Thermoelectric coolers of 40 × 40 mm in a laboratory instrument need a finned sink on each side, 3,200 a year in all, and the worst one sheds about 60 W into air. From the centre of its contact face, two M3 screws at (27, 15) and (−27, −15) pull a pair of the sinks together through the cooler's stack, with one sink turned over to face the other. An 80 mm fan with holes 71.5 mm apart blows onto the fins and is held by M4 screws in two opposite corners.

At 3,200 a year, in lengths of 80 mm, the sinks use 256 m of profile. That pays for an extrusion die, while milling fins from solid would turn most of the metal into chips. 6063-T6 extrudes into thin fins and conducts well.

The section matches the fan's 80 mm. Eight fins, 1.6 mm thick at 6 mm pitch, stand 24 mm above a 6 mm base. With the two edge posts they offer about 0.043 m². Taking 40 W/m²K, 60 W warm the sink by 60 / (40 × 0.043) = 35 K above the air, which has to be tested.

The fins stop at x = ±21.8, leaving a 10 mm channel for the clamp screws' heads. Two plain holes lie on one diagonal and two M3 threads on the other, so a sink turned over meets its partner and one piece serves both sides. The base gives those threads two diameters. The 8 mm posts have 12 mm of thread for the fan's screws.

CAD program (build123d, mm):

```python
"""Heat sink. An extrusion along y with its base on z = 0. Back to back, the plain holes of one meet the threads of the other."""

from build123d import *

X, Y, Z = Vector(1, 0, 0), Vector(0, 1, 0), Vector(0, 0, 1)
ORIGIN = (0, 0, 0)
PITCH = {3: 0.5, 4: 0.7, 4.83: 0.794, 5: 0.8, 6: 1, 6.35: 0.907, 8: 2, 10: 1, 20: 1.5}
CLEAR = {3: 3.4, 4: 4.5, 5: 5.5}
FAN = 80
FAN_HOLES = 71.5
PELTIER_SCREWS = (27, 15)
SINK_H, SINK_BASE, SINK_POST, SINK_FINS, SINK_FIN, SINK_FIN_PITCH = 30, 6, 8, 8, 1.6, 6


def seat(at, way=Z, across=None):
    """A place whose z points along way."""
    way = Vector(way)
    return Plane(at, x_dir=across or (Y if abs(way.X) > 0.9 else X), z_dir=way).location


def around(x, y, z=0, at=ORIGIN):
    """The corners of a rectangle x by y (or x by z, y by z) about at."""
    a, b, c = at
    return sorted({(a + i * x / 2, b + j * y / 2, c + k * z / 2) for i in (-1, 1) for j in (-1, 1) for k in (-1, 1)})


def pins(points, way, d, length, mode=Mode.ADD):
    with Locations(*[seat(p, way) for p in points]):
        Cylinder(d / 2, length, align=(Align.CENTER, Align.CENTER, Align.MIN), mode=mode)


def holes(points, way, d, depth):
    pins(points, way, d, depth, Mode.SUBTRACT)


def core_of(d):
    return round((d - PITCH[d]) * 20) / 20


def tapped(points, way, d, depth, drilled=None):
    holes(points, way, d, depth)
    holes(points, way, core_of(d), drilled or depth + 3 * PITCH[d])


def sink_section():
    half = FAN / 2
    with BuildSketch() as section:
        Rectangle(FAN, SINK_BASE, align=(Align.CENTER, Align.MIN))
        with Locations((SINK_POST / 2 - half, 0), (half - SINK_POST / 2, 0)):
            Rectangle(SINK_POST, SINK_H, align=(Align.CENTER, Align.MIN))
        with GridLocations(SINK_FIN_PITCH, 0, SINK_FINS, 1):
            Rectangle(SINK_FIN, SINK_H, align=(Align.CENTER, Align.MIN))
    return section.sketch


a, b = PELTIER_SCREWS
with BuildPart() as sink:
    extrude(Plane.XZ * sink_section(), amount=FAN / 2, both=True)
    holes([(s * a, s * b, 0) for s in (-1, 1)], Z, CLEAR[3], SINK_BASE)
    holes([(s * a, -s * b, 0) for s in (-1, 1)], Z, 3, SINK_BASE)
    tapped(around(FAN_HOLES, FAN_HOLES, at=(0, 0, SINK_H))[::3], -Z, 4, 12)

result = sink.part
```
